This rod turns in a fixed guide and nut and pushes a hardened ball on a stage. The guide's front face is the datum.
- Guide: Ø5, 14.7 mm long. Directly behind it is a 5.5 × 0.5 nut, its core bored to Ø5 like the guide, ending at 35.7 mm. The rod is fitted from the nut's end.
- Tip: 18 mm ahead at zero, moving back 13 mm. The ball may touch slightly off centre.
- Thimble: its floor is 3.5 mm thick with a 4.2 mm bore, and its inner face is 36.2 mm behind the datum at zero. It is clamped by a cap with an M3 stud that reaches 5 mm into the rod, and must turn on the rod for zeroing.
- Load: 20 N along, 5 N across at the tip. The setting must hold by itself.
- Yearly need: 500.

Wear at the tip, shank and thread decides the material: O1 tool steel, turned, hardened to 60 HRC in those places and ground. The rear end stays soft for its M3 thread.

The shank is ground to 4.993 mm, for 0.007 mm of play. At zero, 5 N on 18 mm of overhang stresses it by only 7 MPa. The thread is larger than the shank, so the shank slides through the nut. Its lead angle is under 2 degrees and it can't run back. A neck 1.5 mm wide separates the ground shank from the thread.

The thread is 19.3 mm long. With the tip fully back, nearly 6 mm still engage.

The tip is flat, so a ball slightly off centre gives the same reading. Behind the shoulder a plain seat of 4.17 mm lets the thimble turn. It is 3 mm long, shorter than the thimble's floor, so the cap clamps the thimble and not the rod's end.

CAD program (build123d, mm):

```python
"""Spindle. x runs rearward from its tip, which at zero is 18 mm ahead of the guide's front face."""

from math import radians, tan
from build123d import *

FORWARD = (-1, 0, 0)
lug_len = 6.5
spindle_thread = 5.5
screw_thread = 3
pitch = 0.5
relief_depth = 0.35
chip_room, drill_point = 1.5, 140  # drilled beyond a blind thread
edge = 0.2  # broken edges
reading = 8
spindle_play = 0.007
hub_play = 0.03
sleeve_zero = 2.2
thimble_depth = 24
cap_tap_depth = 6.5
spindle_d, spindle_out = 5, 13.5
shank_len, neck_d, neck_w = 33, 4.7, 1.5
hub_d, hub_len = 4.2, 3  # the thimble is set to zero here, and the cap clamps it to the shoulder with 1300 N
thimble_x = lug_len + sleeve_zero + reading
shoulder_at = spindle_out + thimble_x + thimble_depth
spindle_len = shoulder_at + hub_len
spindle_outline = [
    (0, spindle_d - spindle_play - 2 * edge), (edge, spindle_d - spindle_play), (shank_len + neck_w, spindle_d - spindle_play),
    (shank_len + neck_w + relief_depth, spindle_thread), (shoulder_at, spindle_thread),
    (shoulder_at, hub_d - hub_play), (spindle_len, hub_d - hub_play)]


def turn(outline, mode=Mode.ADD):
    """Revolves an outline about the x axis."""
    with BuildSketch(mode=Mode.PRIVATE) as half:
        Polygon((outline[-1][0], 0), *[(x, d / 2) for x, d in reversed(outline)], (outline[0][0], 0), align=None)
    revolve(half.sketch, Axis.X, mode=mode)


def groove(x, width, d):
    """An outside groove from x on, down to diameter d."""
    with BuildSketch(Plane.YZ.offset(x), mode=Mode.PRIVATE) as ring:
        Circle(d)
        Circle(d / 2, mode=Mode.SUBTRACT)
    extrude(ring.sketch, width, mode=Mode.SUBTRACT)


def hole(at, way, d, depth, point=180):
    """A hole of full diameter to its depth, ending flat or in the drill's point."""
    plane = Plane(at, z_dir=way)
    with BuildSketch(Plane(at, x_dir=way, z_dir=plane.x_dir), mode=Mode.PRIVATE) as half:
        Polygon((0, 0), (depth + d / 2 / tan(radians(point / 2)), 0), (depth, d / 2), (0, d / 2), align=None)
    revolve(half.sketch, Axis(at, way), mode=Mode.SUBTRACT)


def tapped_hole(at, way, d, depth, thread_pitch=pitch):
    hole(at, way, d - thread_pitch, depth + chip_room, drill_point)
    hole(at, way, d, depth)


with BuildPart() as spindle:
    turn(spindle_outline)
    groove(shank_len, neck_w, neck_d)
    tapped_hole((spindle_len, 0, 0), FORWARD, screw_thread, cap_tap_depth)

result = spindle.part
```
